A fitter pulls this part by hand to disconnect a drawout meter. It carries eight U-shaped brass strips, 8 mm wide and 0.5 mm thick, which wrap its inner end and join spring contacts below to others above. Each strip is held by one M3 screw and nut.

Datum: the stop at the slot's inner end, on the slot's centre line. Strips lie at ±19.05, 31.75, 44.45 and 57.15 mm across. Contacts touch them 8.5, 25.5 and 35.5 mm from the stop, and need the strips' outer faces 7.0 mm apart. The slot is 129 mm wide and 6.6 mm high between the strips. The parts above end 105 mm from the stop, except over the middle 52 mm, where a handle and a latch's tab reach further. A cover closes 120.7 mm from the stop. Expect a 53 N pull, 120 V between strips, and dry indoor use. Quantity: 2,000 a year.

The strips need an insulating carrier that stays flat, so I use compression-moulded phenolic. A 6 mm plate plus two 0.5 mm strips gives the 7.0 mm over the contacts. It is 128.4 mm wide, with 0.3 mm play a side, and 120 mm long, so the cover traps it with 0.7 mm to spare.

The inner end is bevelled on both faces for 4 mm at 27 degrees, and its corners are cut back, to find the slot. One screw alone would let a strip turn, so each strip's fold lies in a notch 8.3 mm wide and 1.5 mm deep. The screw holes are 53.5 mm from the end, beyond all the contacts.

Two finger eyes, 28 x 13 mm, lie almost clear of the parts above, one on each side of the handle. With half the pull on each, the bar ahead of an eye sees under 10 MPa. Edges and eyes taper 12 degrees from the middle plane, so the plug leaves a two-part mould.

The part in CadQuery (millimetres):

```python
"""Plug. Its nose is bevelled all round, and notched so that no strip can turn on its screw; two fingers draw it out by its eyes."""

from math import radians, tan
import cadquery as cq

PLAY = 0.3
DRAFT = 1
M3_CLEAR = 3.4
PITCH, ROW_Z = 12.7, (14, 30)
WAYS = [((k - 4.5) * PITCH, ROW_Z[k % 2]) for k in range(10)]
USED = WAYS[:4] + WAYS[6:]
FINGER_W = 8
PLUG_L = 120
PLUG_W = 128.4
PLUG_T = 6
STRIP_HOLE = 52
STRIP_NOTCH = 1.5
LEAD_IN = tan(radians(27))

x, z, nose, bevel = PLUG_W / 2, PLUG_T / 2, 3, 4

outline = (
    cq.Sketch()
    .polygon([
        (nose * LEAD_IN - x, 0), (x - nose * LEAD_IN, 0), (x, nose),
        (x, PLUG_L), (-x, PLUG_L), (-x, nose), (nose * LEAD_IN - x, 0),
    ])
    .vertices(">Y")
    .fillet(5)
)
eyes = (
    cq.Workplane("XY")
    .pushPoints([(-42, PLUG_L - 11), (42, PLUG_L - 11)])
    .slot2D(28, 13)
    .extrude(z, taper=-12)
)
nose_bevel = (
    cq.Workplane("YZ", origin=(-x, 0, 0))
    .polyline([(0, z - bevel * LEAD_IN), (bevel, z), (0, z)])
    .close()
    .extrude(2 * x)
)
seats = (
    cq.Workplane("YZ", origin=(-x, 0, 0))
    .polyline([(0, 0), (STRIP_NOTCH, 0), (STRIP_NOTCH + 0.1, z - bevel * LEAD_IN), (STRIP_NOTCH + bevel, z), (0, z)])
    .close()
    .extrude(2 * x)
)
notches = (
    cq.Workplane("XY")
    .pushPoints([(u, 0) for u, _ in USED])
    .rect(FINGER_W + PLAY, 4 * bevel)
    .extrude(z, taper=-DRAFT)
    .intersect(seats)
)

# The upper half, then its mirror image below
p = (
    cq.Workplane("XY")
    .placeSketch(outline)
    .extrude(z, taper=12)
    .cut(eyes)
    .cut(nose_bevel)
    .cut(notches)
    .mirror("XY", union=True)
)

result = (
    p.faces(">Z")
    .workplane(origin=(0, 0, 0))
    .pushPoints([(u, STRIP_NOTCH + STRIP_HOLE) for u, _ in USED])
    .hole(M3_CLEAR)
)
```
